A long steel pinion in a servo turns on a fixed pin and needs a bearing surface at each end of its bore.

- Pinion: 7 mm long, bore 3.0 mm, case-hardened. A bronze wheel is pressed over 2.1 mm of one end, on a 6.1 mm stub with 0.04 mm of interference.
- Pin: hardened and ground, 2.0 mm.
- Load: 160 N on the worse end at peak torque, in both directions of turning. Speed: up to 184 rpm.
- Play on the pin adds to the play at the steering horn, so keep it near 0.01 mm.
- Grease is put in once, at assembly, and must last.
- Two per servo, so 40,000 a year.

Between a 2 mm pin and a 3 mm bore there is room for a wall of only half a millimetre. That rules out rolling bearings and suits a plain brass sleeve, turned and reamed from bar.

Each sleeve is 2.5 mm long. Less the chamfer at one end of the bore, 160 / (2 x 2.4) gives 33 MPa at the peak, acceptable for greased brass at this low speed. Two sleeves leave 2 mm free in the middle of the pinion, which holds a store of grease.

The outside is 3.025 mm, a press fit in the 3.0 mm bore, and both outer edges have a 0.15 mm chamfer to start the press. The bore is 2.01 mm. Pressing closes such a thin wall, so the two sleeves are reamed again together in the pinion, which also puts them in line. This is done after the wheel is pressed on, as that press closes the bore under it by about another 0.01 mm, which is all the play there is.

The part in FreeCAD (millimetres):

```python
"""Gear sleeve."""

import FreeCAD as App
import Part
from FreeCAD import Vector

pin_d = 2
sleeve_play = 0.01
sleeve_bore = pin_d + sleeve_play
sleeve_d, sleeve_len, sleeve_press = 3, 2.5, 0.025  # the long third pinion runs on two brass sleeves
bore_edge = 0.1
bush_edge = 0.15

outside = sleeve_d + sleeve_press
bore = sleeve_bore
overall = sleeve_len

part = Part.makeCylinder(outside / 2, overall)
part = part.makeChamfer(bush_edge, [e for e in part.Edges if isinstance(e.Curve, Part.Circle)])
part = part.cut(Part.makeCylinder(bore / 2, overall + 2, Vector(0, 0, -1)))
bore_rim = [
    e for e in part.Edges
    if isinstance(e.Curve, Part.Circle)
    and abs(e.Curve.Radius - bore / 2) < 1e-6
    and abs(e.Curve.Center.z) < 1e-6
]
part = part.makeChamfer(bore_edge, bore_rim)

result = part
Part.show(result)
```
